- Ring that keeps apart the outer rings of the two ball bearings on which a robot's camera head turns.
- The bearings are 35 × 62 × 14 mm. They share a 62 mm bore (61.995), 34 mm long between a shoulder and a circlip, which has 0.15 mm to spare in its groove.
- Inside it, on the shaft, sits a second ring, 43 mm across, between the inner rings. That one is ground 0.15 mm shorter than this one's measured length, to preload the bearings.
- Axial load from the preload: 640 N at most.
- Greased and sealed in; it doesn't turn against its neighbours.
- 100 a year.

Two 14 mm bearings in a 34 mm bore leave 6 mm, so that is the length. A tenth either way matters little, because the inner ring is ground to match whatever this one measures. Beyond 0.15 mm too long, though, the circlip may no longer snap into its groove. What does matter is that both faces are parallel, or the bearings are pinched on one side.

I turn it from 6061-T6. The outside is 61.9 mm, about 0.1 under the bore, so it slides in without scraping the seat. The inside is 56 mm: the ring then bears on the outer rings only and stays 6.5 mm clear of the spacer on the shaft.

With 0.3 mm chamfers the faces keep about 435 mm². The bearings' own corners are rounded by up to 1.5 mm, so they may touch only from 56.6 to 59 mm across: about 218 mm², on which 640 N gives 2.9 MPa. Aluminium carries that easily. The chamfers keep burrs off the bearing faces.

The part in CadQuery (millimetres):

```python
"""Pan spacer."""

import cadquery as cq

PAN_BEARING = (35, 62, 14, 43)
PAN_SPACER = 6


def sleeve(bore, outside, length, edge=0.3):
    return [(bore + 2 * edge, 0), (outside - 2 * edge, 0), (outside, edge), (outside, length - edge), (outside - 2 * edge, length), (bore + 2 * edge, length), (bore, length - edge), (bore, edge)]


PAN_SPACER_PROFILE = sleeve(56, PAN_BEARING[1] - 0.1, PAN_SPACER)

result = (
    cq.Workplane("XZ")
    .polyline([(d / 2, z) for d, z in PAN_SPACER_PROFILE])
    .close()
    .revolve(360, (0, 0, 0), (0, 1, 0))
)
```
